This insulating body of a 95 A engine-bay relay (200,000 a year) holds everything below the cover; sizes are in mm from the relay's axis, with z = 0 at the power studs' lower ends. It takes two 7.94 power studs at x = ±13.7 with 11 square heads seated at z = 17.5 and nuts drawn up at z = 15, two 4.83 control studs with 7.6 square heads, leaning out 38° with nut faces centred on (−25.9, ±6.8, 42.9), a 5 return spring seated at z = 11, and a 30.4 magnet can standing at z = 32.2, whose coil has a fork slotted 2.6 beyond x = −18. A 38 × 13.5 bridge drops from z = 23.1 to 21.5, the 10 washer and 7 rod head under it reach z = 18.8 and 17.0 and stray 1 sideways, and a cover at z = 51.5 squeezes a 1.5 gasket by a third and grips with four 5.4 tabs at x = ±19.6.

Studs clamped for life beside hot contacts rule out a plastic that creeps or softens, so the body is injection moulded in phenolic. Everything opens upward or downward for a straight-pull mould, with 1° of draft and mostly 2 mm walls.

The power heads sit in square pockets 2.2 mm deep, which stop them turning. Between them, wells 12.5 and 9 mm across give the washer and rod head at least 1 mm all round, so neither lands on a rim. Four ribs guide the bridge and carry the can's floor.

The control studs pass through 3.3 mm sloping seats. Their holes are hexagons with upright sides, which the mould's halves can form without a slide, and a ridge between the heads keys them. A narrow rib on it enters the coil's fork.

The flange is solid and 3.5 mm thick, because the tabs are crimped under it. Notches locate the tabs, and 1 mm lands stop the cover at the right gasket squeeze. A fin down to z = 0 parts the cable lugs.

The part in CadQuery (millimetres):

```python
"""Housing."""

import cadquery as cq
import math

SHEET, COVER_TOP = 1.5, 53
RING_H = 1.2
TAB_X = 19.6
TAB_Y = 18
TAB_W = 5.4
TAB_R = 0.75
TAB_PLAY = 0.15  # of the open tabs in the flange's notches, each way
STOP_H, STOP_Y = 1, 16.2  # lands under the tabs, which hold the gasket's squeeze to a third
COVER_UNDER = COVER_TOP - SHEET
WALL, DRAFT, EDGE_R, BLEND_R = 2, 1, 0.5, 1
FLANGE_L, FLANGE_W, FLANGE_R, FLANGE_Z = 59, 37, 4.5, 47
FLANGE_TOP = COVER_UNDER - STOP_H
CRIMP_L, CRIMP_H, CRIMP_Y, CRIMP_Z = 9, 0.4, 16.1, 47.8
PIP_Y, PIP_D, PIP_H = 9.8, 4, 1.6
BLOCK_W, BLOCK_Z = 25, 39.8
BLOCK_END = 23.6
BARREL_D, BARREL_Z = 34, 30.3
STEP_D, STEP_Z = 26.6, 21.5
CHAMBER_L, CHAMBER_W, CHAMBER_Z = 45, 19, 15
PAD_L, PAD_W, PAD_R, PAD_Z = 10, 20.4, 0.8, 12
FIN_W, FIN_T = 15.4, 2.4
BORE_D, LEDGE_Z, DECK_Z, FLOOR_Z = 30.6, 32.2, 19.7, 17.5  # the studs' heads lie in pockets between deck and floor
BOSS_D, BOSS_Z, POCKET_D, POCKET_Z = 8.4, 9.2, 5.3, 11  # seat of the return spring
WELLS = ((12.5, FLOOR_Z), (9, 16.3))  # diameter and floor of the room for the insulating washer and the rod's head, with their side play
GUIDE_X, RIB_T, GUIDE_PLAY = 5.5, 1.8, 0.4  # ribs that guide the bridge and carry the can
STUD_PLAY = 0.2  # of the studs' shanks in their holes and of their square heads in their pockets
POWER_X = 13.7
POWER_D = 7.94
HEAD_AF = 11
HEAD_D = 13.2
COIL_X, COIL_Y, COIL_Z, LEAN = -25.9, 6.8, 42.9, 38
COIL_D = 4.83
SEAT_T = 3.3
SQUARE_AF = 7.6
SQUARE_H = 2
SLOPE = cq.Plane(
    origin=(COIL_X, 0, COIL_Z),
    xDir=(math.cos(math.radians(LEAN)), 0, -math.sin(math.radians(LEAN))),
    normal=(math.sin(math.radians(LEAN)), 0, math.cos(math.radians(LEAN))),
)
BRIDGE_W = 13.5
FLUX_T = 2
TIE_X = -18
WAVE_H = 1.4
WAVE_Z = COVER_UNDER + RING_H - WAVE_H
FLUX_Z = WAVE_Z - FLUX_T


def level(z, x=0):
    """A horizontal workplane at height z."""
    return cq.Workplane("XY", origin=(x, 0, z))


def rounded(length, width, radius):
    """A rectangle with rounded corners."""
    return cq.Sketch().rect(length, width).vertices().fillet(radius)


def below_slope(offset=0):
    """All that lies under the coil studs' leaning plane."""
    return cq.Workplane(SLOPE).workplane(offset=offset).rect(2 * FLANGE_L, 2 * FLANGE_L).extrude(-FLANGE_L)


def square_head(flats, diameter):
    """The outline of a stud's head, and of its pocket."""
    return cq.Sketch().rect(flats, flats).circle(diameter / 2, mode="i")


def housing_body():
    """The outside of the housing. The fin's tip lies on z = 0."""
    barrel = level(BARREL_Z).circle(BARREL_D / 2).extrude(FLANGE_Z - BARREL_Z, taper=-DRAFT).edges("<Z").fillet(0.8)
    step = level(STEP_Z).circle(STEP_D / 2).extrude(FLANGE_Z - STEP_Z, taper=-DRAFT).edges("<Z").fillet(0.8)
    chamber = level(CHAMBER_Z).slot2D(CHAMBER_L, CHAMBER_W).extrude(FLANGE_Z - CHAMBER_Z, taper=-DRAFT)
    body = barrel.union(step).union(chamber)

    # The blend runs where the chamber's walls meet the barrel and its step, not along the walls' own upright seams.
    seam_x = (CHAMBER_L - CHAMBER_W) / 2
    body = (
        body.edges()
        .filter(
            lambda e: CHAMBER_Z + 1 < e.Center().z < FLANGE_Z - 1
            and abs(e.Center().y) < CHAMBER_W / 2 + 1
            and abs(abs(e.Center().x) - seam_x) > 0.01
        )
        .fillet(BLEND_R)
    )
    body = body.edges("<Z").fillet(EDGE_R)

    pad = (
        level(PAD_Z)
        .placeSketch(rounded(PAD_L, PAD_W, PAD_R))
        .extrude(STEP_Z - PAD_Z + 1, taper=-DRAFT)
        .edges("<Z")
        .fillet(EDGE_R)
    )
    boss = cq.Solid.makeCone(BOSS_D / 2, BOSS_D / 2 + 0.2, PAD_Z - BOSS_Z, cq.Vector(0, 0, BOSS_Z), cq.Vector(0, 0, 1))
    fin = level(0).placeSketch(rounded(FIN_T, FIN_W, 1)).extrude(CHAMBER_Z, taper=-DRAFT).edges("<Z").fillet(0.7)
    body = body.union(pad).union(cq.Workplane(obj=boss)).union(fin)

    block_l = BLOCK_END + FLANGE_L / 2 - 0.5
    top = (
        level(BLOCK_Z, BLOCK_END - block_l / 2)
        .placeSketch(rounded(block_l, BLOCK_W, 0.6))
        .extrude(FLANGE_Z - BLOCK_Z, taper=-DRAFT)
        .cut(below_slope())
    )
    flange = level(FLANGE_Z).placeSketch(rounded(FLANGE_L, FLANGE_W, FLANGE_R)).extrude(FLANGE_TOP - FLANGE_Z, taper=-DRAFT)
    top = top.union(flange)
    for y in (-PIP_Y, PIP_Y):
        pip = cq.Solid.makeCone(
            PIP_D / 2 - 0.3,
            PIP_D / 2,
            PIP_H,
            cq.Vector(PIP_D / 2 - 0.6 - FLANGE_L / 2, y, FLANGE_TOP - PIP_H),
            cq.Vector(0, 0, 1),
        )
        top = top.union(cq.Workplane(obj=pip))

    # Each tab lies in a notch, which locates the cover, and is crimped round two bevels: a land above, a seat below.
    out = FLANGE_W / 2 + 1
    lands = (
        cq.Workplane("YZ", origin=(TAB_X, 0, 0))
        .polyline([
            (STOP_Y, FLANGE_TOP),
            (TAB_Y, FLANGE_TOP),
            (TAB_Y, COVER_UNDER - TAB_R),
            (TAB_Y - TAB_R, COVER_UNDER),
            (STOP_Y, COVER_UNDER),
        ])
        .close()
        .extrude(TAB_W / 2, both=True)
        .mirror("XZ", union=True)
        .mirror("YZ", union=True)
    )
    notches = (
        cq.Workplane("YZ", origin=(TAB_X, 0, 0))
        .polyline([
            (CRIMP_Y, FLANGE_Z),
            (out, FLANGE_Z),
            (out, FLANGE_TOP),
            (TAB_Y, FLANGE_TOP),
            (TAB_Y, CRIMP_Z + TAB_R),
            (TAB_Y - TAB_R, CRIMP_Z),
            (CRIMP_Y, CRIMP_Z),
        ])
        .close()
        .extrude(TAB_W / 2 + TAB_PLAY, both=True)
        .mirror("XZ", union=True)
        .mirror("YZ", union=True)
    )
    crimps = level(FLANGE_Z).rarray(2 * TAB_X, CRIMP_Y + out, 2, 2).rect(CRIMP_L, out - CRIMP_Y).extrude(CRIMP_H)
    top = top.union(lands).cut(notches).cut(crimps)
    return body.union(top)


def housing_room():
    """A tub for the coil studs, the can's bore, the contact chamber with the heads' pockets, and the spring's seat."""
    tub_l = BLOCK_END + FLANGE_L / 2 - 2 * WALL - 0.2
    room = (
        level(BLOCK_Z + WALL, BLOCK_END - WALL - tub_l / 2)
        .placeSketch(rounded(tub_l, 2 * COIL_Y + SQUARE_AF + STUD_PLAY / 2, 0.5))
        .extrude(FLANGE_TOP - BLOCK_Z, taper=-DRAFT)
        .cut(below_slope(SEAT_T))
    )

    # A ridge between the coil studs' heads keys them against the tub's walls. The gabled rib on it takes the bobbin's fork.
    ridge = cq.Workplane(SLOPE).rect(2 * SQUARE_AF, 2 * COIL_Y - SQUARE_AF - STUD_PLAY).extrude(SEAT_T + SQUARE_H)
    gable = [(RIB_T / 2 + 0.2, BLOCK_Z), (RIB_T / 2, FLUX_Z), (0.25, FLANGE_TOP)]
    rib = (
        cq.Workplane("YZ", origin=(TIE_X, 0, 0))
        .polyline(gable + [(-y, z) for y, z in reversed(gable)])
        .close()
        .extrude(-FLANGE_L / 2)
    )
    room = room.cut(ridge).cut(rib)

    for diameter, z, top in ((BORE_D, LEDGE_Z, FLANGE_TOP), (STEP_D - 2 * WALL, STEP_Z + WALL, LEDGE_Z)):
        bore = level(z).circle(diameter / 2).extrude(top - z, taper=-DRAFT)
        room = room.union(bore).edges("<Z").fillet(EDGE_R)

    chamber = level(DECK_Z).slot2D(CHAMBER_L - 2 * WALL, CHAMBER_W - 2 * WALL).extrude(FLANGE_TOP - DECK_Z, taper=-DRAFT)
    room = room.union(chamber).edges("<Z").fillet(EDGE_R)
    pad = (
        level(PAD_Z + WALL)
        .placeSketch(rounded(PAD_L - 2 * WALL, PAD_W - 2 * WALL, PAD_R))
        .extrude(STEP_Z - PAD_Z + 1, taper=-DRAFT)
    )
    room = room.union(pad).edges("<Z").fillet(EDGE_R)

    for diameter, z in (*WELLS, (POCKET_D, POCKET_Z)):
        room = room.union(level(z).circle(diameter / 2).extrude(DECK_Z - z, taper=-DRAFT))

    for x in (-POWER_X, POWER_X):
        head = level(FLOOR_Z, x).placeSketch(square_head(HEAD_AF + STUD_PLAY, HEAD_D + STUD_PLAY)).extrude(DECK_Z + EDGE_R - FLOOR_Z)
        shank = level(CHAMBER_Z, x).circle((POWER_D + STUD_PLAY) / 2).extrude(FLOOR_Z - CHAMBER_Z)
        room = room.union(head).union(shank)

    spread = 2 * (LEDGE_Z - DECK_Z) * math.tan(math.radians(DRAFT))  # the ribs are thicker at the deck
    guides = (
        level(DECK_Z)
        .rarray(2 * GUIDE_X, BRIDGE_W + 2 * GUIDE_PLAY + 6.2, 2, 2)
        .rect(RIB_T + spread, 6 + spread)
        .extrude(LEDGE_Z - DECK_Z, taper=DRAFT)
    )
    return room.cut(guides)


def coil_holes():
    """Hexagons with upright sides, so that the mould's two halves form the leaning holes between them."""
    return (
        cq.Workplane(SLOPE)
        .pushPoints([(0, -COIL_Y), (0, COIL_Y)])
        .polygon(6, (COIL_D + STUD_PLAY) / math.cos(math.pi / 6))
        .extrude(SEAT_T)
    )


result = housing_body().cut(housing_room()).cut(coil_holes())
```
